A NEMA 23 motor drives a table's screw through a belt. It needs a mounting face that can be shifted to tension that belt. Datum: the motor's axis, on the face of the belt housing behind.

- Motor: pilot 38.1 mm; four clearance holes on a 47.14 mm square; shaft 20.6 mm long from its face. Its screws go in from the motor's side.
- Belt: its far edge runs 15 mm behind the datum face and must still lie over the shaft.
- Housing: a 3 mm floor with four slots for M4, on 38 x 23 mm, reached only from behind.
- The motor carries a 29.8 mm pulley when it is offered up.
- The belt pulls sideways with 94 N.
- Moving parts of the table come within 36 mm of the axis on one side.
- Yearly need: 500.

The shaft sets the thickness: 20.6 - 15 leaves 5.6 mm, so the plate is 5.5 mm. That is still more than one diameter of thread for M4.

All eight holes are tapped M4 right through. The motor's screws come from the front and the housing's from behind, and neither needs a nut. The 38.15 mm pilot bore goes through too, so the pulley passes with the motor already on its shaft. The inner four threads stand 1.1 mm from that bore, which is the thinnest place.

Clamping holds the belt's pull. At 1.5 N m each screw gives about 1.5 / (0.2 x 0.004) = 1,900 N, and four at a friction of 0.15 hold 1.1 kN against 94 N.

The outline is a 58 mm square with 2 mm corners, just over the motor's own flange. It is milled from 6061-T6 plate with pilot, holes and outline in one set-up, and anodised black.

The part in OpenSCAD (millimetres):

```openscad
// Motor plate. NEMA 23 face; the origin is on the motor's axis, on the belt housing.

$fn = 192;

EDGE_BREAK = 0.25;  // of the M4 holes' mouths, on the motor's side
RING_EDGE = 0.3;
PLATE_W = 58;
PLATE_T = 5.5;
PLATE_R = 2;
PLATE_SCREWS = [38, 23];  // M4
MOTOR_PILOT = 38.15;
MOTOR_SQUARE = 47.14;
eps = 0.01;

// The corners of a rectangle.
function four(size, centre = [0, 0]) =
    [for (u = [-1, 1], v = [-1, 1]) [centre[0] + u * size[0] / 2, centre[1] + v * size[1] / 2]];

// Places on the motor's side, with z out of the plate.
module on_end(x, points) {
    for (p = points)
        translate([x, p[0], p[1]])
            rotate([0, -90, 0])
                children();
}

// A through hole down from z = 0, with a 45 degree lead-in at its mouth.
module bore(d, depth, lead_in) {
    rotate_extrude()
        polygon([
            [0, -depth - eps],
            [d / 2, -depth - eps],
            [d / 2, -lead_in],
            [d / 2 + lead_in + eps, eps],
            [0, eps]
        ]);
}

module plate() {
    difference() {
        translate([-PLATE_T, 0, 0])
            rotate([90, 0, 90])
                linear_extrude(PLATE_T)
                    offset(r = PLATE_R)
                        square(PLATE_W - 2 * PLATE_R, center = true);
        on_end(-PLATE_T, [[0, 0]])
            bore(MOTOR_PILOT, PLATE_T, RING_EDGE);
        on_end(-PLATE_T, concat(four([MOTOR_SQUARE, MOTOR_SQUARE]), four(PLATE_SCREWS)))
            bore(4, PLATE_T, EDGE_BREAK);
    }
}

plate();
```
